A beam hangs outside a cabinet wall of 1.5 mm sheet, which would dent if it carried the beam alone. This piece leads the load of one beam screw to an upright inside. The cabinet has two, one mirrored to the other; one design should serve both.

Datum: the wall's inner face, and the upright's side face, which stands square to it.
- Beam screw: M6, through the wall, 20 mm from the plane of the upright's side face, on the upright's side of that plane.
- Upright: an M6 screw into its side face, 111.5 mm from the wall and at the same height. The upright's distance may be off by 1 to 2 mm.

When someone leans on the beam, the screw pulls with up to 370 N. Dry inside. 40 a year.

Two faces at right angles ask for an angle of bent sheet: a short leg on the wall and a 125 mm leg along the upright.

The pull acts 22 mm from the middle of the long leg's thickness and tries to open the bend: 370 N x 22 mm = 8.1 N m. Steel 4 mm thick and 40 mm wide has a section modulus of 107 mm³, so it sees about 76 MPa. At the slot 33.4 mm of the width is left, or 89 mm³, and it sees about 91 MPa, well below the 235 MPa of S235.

The wall leg has a round 6.6 mm hole. The upright's leg has a slot 10.6 mm long, which gives 2 mm either way, so that tightening doesn't pull the sheet out of flat.

Both holes lie on the middle of the width. Turned over, the same piece fits the other side. It is laser-cut, bent at 5 mm inside radius, tumbled and zinc-plated.

The part in CadQuery (millimetres):

```python
"""Wall tie. x = -216.5 is the wall's inner face, y = 280 the upright's side face, and z = 0 the height of both screws."""

import cadquery as cq

PROFILE = 30
CABINET_X = (-218, 172)
CABINET_SHEET = 1.5
CORNER_POSTS = [(x, y) for x in (-105, 95) for y in (-295, 295)]
BEAM_SCREWS = (-300, 0, 300)
WALL_TIE, WALL_TIE_WIDTH = 4, 40  # from the low beam's outer screws to two posts
CLEAR = {3: 3.4, 4: 4.5, 5: 5.5, 6: 6.6, 8: 9, 10: 11}

TIE_SPOT = (CORNER_POSTS[0][0], -CORNER_POSTS[0][1] - PROFILE / 2)

x, y = CABINET_X[0] + CABINET_SHEET, TIE_SPOT[1] - WALL_TIE
r = 5  # inside radius of the bend
outer = r + WALL_TIE

# bent sheet
tie = (
    cq.Workplane("XY")
    .moveTo(x, BEAM_SCREWS[-1] + 14)
    .lineTo(x, y + outer)
    .tangentArcPoint((outer, -outer))
    .lineTo(TIE_SPOT[0] + 14, y)
    .lineTo(TIE_SPOT[0] + 14, y + WALL_TIE)
    .lineTo(x + outer, y + WALL_TIE)
    .tangentArcPoint((-r, r))
    .lineTo(x + WALL_TIE, BEAM_SCREWS[-1] + 14)
    .close()
    .extrude(WALL_TIE_WIDTH / 2, both=True)
)

# screw hole to the beam
hole = cq.Workplane("YZ", origin=(x, BEAM_SCREWS[-1], 0)).circle(CLEAR[6] / 2).extrude(WALL_TIE)

# slot to the post
slot = (
    cq.Workplane("XZ", origin=(TIE_SPOT[0], TIE_SPOT[1], 0))
    .slot2D(CLEAR[6] + 4, CLEAR[6])
    .extrude(WALL_TIE)
)

result = tie.cut(hole).cut(slot)
```
